Design the strut that ties two neighbouring legs of a robot's stand together and props the stand's top plate between them.

The two leg faces are upright and square to each other. Take the landing on face A as datum; that face runs along x and is flat for 68 mm either side. The landing on face B lies at x = 520, y = 400. That face runs along y and is flat from 83 mm before the landing to 53 mm beyond, on the side away from A. Both faces are steel, with 6 mm walls, and end level at the underside of the top plate, which must rest on your part and is welded to it.

The robot's foot presses or lifts with up to 26 kN near mid-length. Indoor use, painted. 1,600 a year.

The landings are √(520² + 400²) = 656 mm apart. Treated as a simple beam, 26 kN in the middle bends the strut with 4.3 kNm. It also has to weld to thin leg walls, so I want a closed section of similar thickness.

I take S235 box section, 80 wide, 150 high, with 5 mm walls. Its section modulus is about 82 cm³, so the stress is 52 MPa, which leaves room for welds and reversing load. Standing it on its narrow side puts the height where it bends and gives the plate a flat seat 60 mm wide.

Each end is sawn to its leg. The line between landings meets face A at 37.6° and face B at 52.4°, so the two mitres differ. The cut ends are 131 and 101 mm long and both land on the flats, clear of the legs' rounded corners. Two saw cuts are all the work before welding.

The model, in CadQuery:

```python
"""Pedestal beam. The origin is the landing on face A, at mid-height, and x runs along the beam to face B.

Against the brief's x and y it is drawn turned over about its length; it is alike above and below, so it fits either way up.
"""

import math
import cadquery as cq

X = cq.Vector(1, 0, 0)

LEG_W = 280
LEG_OUT = (660, 525)  # from the stand's middle to the middle of leg A and of leg B
BEAM_W, BEAM_H, BEAM_WALL, BEAM_R = 80, 150, 5, 10
BEAM_FROM, BEAM_TO = cq.Vector(LEG_OUT[0], LEG_W / 2), cq.Vector(LEG_W / 2, LEG_OUT[1] + 15)
BEAM_L, BEAM_MITRE = (BEAM_TO - BEAM_FROM).Length, (BEAM_FROM - BEAM_TO).getAngle(X)  # mitre in radians


def bar(width, height, radius):
    """Round-cornered bar along x, overlong at both ends."""
    return (
        cq.Workplane("YZ", origin=(-BEAM_W, 0, 0))
        .rect(width, height)
        .extrude(BEAM_L + 2 * BEAM_W)
        .edges("|X")
        .fillet(radius)
    )


tube = bar(BEAM_W, BEAM_H, BEAM_R).cut(
    bar(BEAM_W - 2 * BEAM_WALL, BEAM_H - 2 * BEAM_WALL, BEAM_R - BEAM_WALL)
)

# plan of the beam between its mitred ends, wider than the tube
run_a, run_b = BEAM_W / math.tan(BEAM_MITRE), BEAM_W * math.tan(BEAM_MITRE)
plan = (
    cq.Workplane("XY")
    .polyline([
        (-run_a, -BEAM_W),
        (BEAM_L + run_b, -BEAM_W),
        (BEAM_L - run_b, BEAM_W),
        (run_a, BEAM_W),
    ])
    .close()
    .extrude(BEAM_H, both=True)
)

result = tube.intersect(plan)
```
